- Connects both poles of a bought wire terminal to a foil ground tape on a cabinet's outer wall.
- Datum: the terminal's centre, on its underside.
- The terminal is of ABS and has a recess there, 53.4 x 18.4 and 1.3 deep.
- Its two solder pins, 1.5 across, come down 10 to either side of the centre and 6 off the long centre line, and end level with the underside.
- Two M3 screws, 23 to either side on that line, hold the terminal to the wall. They pass through the wall with clearance, and are held still while the nuts inside are tightened. The part must make metal contact with both.
- The foil is 0.1 thick and 12.7 wide, and runs flat under the terminal along its long centre line.
- It carries only static discharge current. Contact must last for years of indoor use.
- 1,000 a year.

A strap that merely filled the recess might never touch the foil. This one is 1.52 mm thick in a recess of 1.3, so it stands 0.22 mm proud and the screws press it onto the tape before the plastic lands.

Each screw is threaded through the strap. An M3 thread gets three turns in 1.52 mm, enough for contact, and unlike a clearance hole it cannot leave the screw standing free. The nut must do the drawing: a screw turned by its head would run through strap and nut alike, and never pull the strap onto the tape. The solder holes are 1.6 mm, 0.1 over the pins. The pins end 0.22 mm inside the pressed face, and the solder must not stand out past it.

Brass C260 solders, taps cleanly and conducts. Tin plating keeps the solder joints and the pressed faces from tarnishing. The outline is a 53 x 18 mm plate with R1 corners and four slits, 0.2 mm clear of the recess all round. It is laser cut, then drilled and tapped in a jig; a flat plate in this number does not need a stamping die.

The strap is soldered in its recess. Solder melts near 220 °C, and the ABS around the strap softens near 100; holes in solid brass would spread the iron's heat through all 12 g of it. So each solder hole has two slits, 1 mm wide and centred 2.5 mm to either side of it, laser cut from the nearer long edge to the long centre line. The hole sits in a tongue 4 mm wide, which heats quickly. At 200 °C above the rest, the tongue passes on about 24 W, or 72 J in a joint of 3 s, and holds another 33 J. Two such joints give the strap 210 J; at 4.4 J/°C that warms it by about 48 °C, to near 70. Right under the hot tongues the ABS still softens, to a depth of some 0.6 mm in 3 s. The joints must therefore be quick, and nothing may push on the pins or tongues until they are cool; the rest of the strap lies on sound plastic.

The model, in OpenSCAD:

```openscad
// Ground strap. z = 0 is its face on the tape, 0.22 below the terminal's underside; the terminal lies toward +z.

$fn = 96;

TERMINAL_SCREWS = 46;
TAB_PITCH = 20;
WIRE_Y = 6;
SOLDER_HOLE_D = 1.6;
STRAP_L = 53;
STRAP_W = 18;
STRAP_T = 1.52;
SLIT_W = 1;
TONGUE_W = 4;  // between the slits, round each solder hole

eps = 0.01;

module hole_pair(pitch, d) {
    for (x = [-pitch / 2, pitch / 2])
        translate([x, 0, -eps])
            cylinder(d = d, h = STRAP_T + 2 * eps);
}

difference() {
    linear_extrude(STRAP_T)
        offset(r = 1)
            square([STRAP_L - 2, STRAP_W - 2], center = true);
    hole_pair(TERMINAL_SCREWS, 3);
    translate([0, WIRE_Y, 0])
        hole_pair(TAB_PITCH, SOLDER_HOLE_D);
    // slits that keep the iron's heat in the tongues
    for (x = [-TAB_PITCH / 2, TAB_PITCH / 2], side = [-1, 1])
        translate([x + side * (TONGUE_W + SLIT_W) / 2 - SLIT_W / 2, 0, -eps])
            cube([SLIT_W, STRAP_W / 2 + eps, STRAP_T + 2 * eps]);
}
```
